A suction fan of 125 g turns at 18,000 rpm inside a robot vacuum, and its hum must not reach the floor pan. It has three lugs, each 2 mm thick with a 5.2 mm hole, that sit round plastic necks of 4.2 mm; each lug needs one soft piece between it and the post's 6.3 mm shoulder below, and one between it and a 7 mm steel washer above. The washer is screwed down hard on the neck's end, which leaves exactly 1.75 mm for each piece. With six to a robot, 360,000 are used a year in warm, dry air.

The job is to hold the lug without any hard contact. A flat ring, die-cut from sheet, does that above and below the lug, but not at the sides of its hole, so this ring has a collar that reaches into the hole. That takes a mould, which is soon paid for at this number. The material is natural rubber, which springs back well.

The ring is 2 mm thick without its collar. In a gap of 1.75 mm it is squeezed by 0.25 mm, or an eighth, so the fan can't rattle. The screw can't crush it further, because the washer stops on the neck.

The bore is 4.2 mm, the neck's own size, so the ring centres itself. The lug's hole is 0.5 mm wider than the neck all round, and between two flat rings only friction holds the lug there. If the fan is screwed down off centre, or a knock shifts it by 0.5 mm, the lug then rests hard against the neck and the hum reaches the floor pan. The collar prevents this: it is 5 mm wide, which puts 0.4 mm of rubber between neck and lug and leaves 0.1 mm all round for fitting. It is 0.7 mm high, because the neck is 1.75 + 2 + 1.75 = 5.5 mm long and two rings with their collars take up 5.4 mm of it, so the collars don't jam against each other. The ring's outside is 10.4 mm. Both rings of a pair are the same, so they can't be mixed up, but each must go on with its collar toward the lug: the lower one up, the upper one down.

The part in build123d (millimetres):

```python
"""Fan mount."""

from build123d import *

DRAFT = 0.6
NECK_D = 4.2
FAN_RING_T = 2
COLLAR_D, COLLAR_H = 5, 0.7  # keeps the lug's hole off the neck; two rings with their collars are shorter than the neck


def disc(d, *places):
    with BuildSketch() as s, Locations(*(places or [(0, 0)])):
        Circle(d / 2)
    return s.sketch


def prism(outline, start, end, draft=DRAFT, on=Plane.XY):
    """An outline drawn from start to end, narrowing by the draft on its way."""
    solids = []
    for face in outline.faces():
        solid = Solid.extrude(face.moved(Pos(0, 0, start)), (0, 0, end - start))
        if draft:
            walls = [f for f in solid.faces() if abs(f.normal_at().Z) < 0.5]
            solid = solid.draft(walls, Plane((0, 0, start), z_dir=(0, 0, end - start)), draft)
        solids.append(solid.moved(on.location))
    return Part(solids)


def pad(outline, start, end, draft=DRAFT, on=Plane.XY, mode=Mode.ADD):
    add(prism(outline, start, end, draft, on), mode=mode)


outline = disc(10.4) - disc(NECK_D)
thickness = FAN_RING_T

with BuildPart() as p:
    pad(outline, 0, thickness, 0)
    pad(disc(COLLAR_D) - disc(NECK_D), thickness, thickness + COLLAR_H, 0)

result = p.part
```
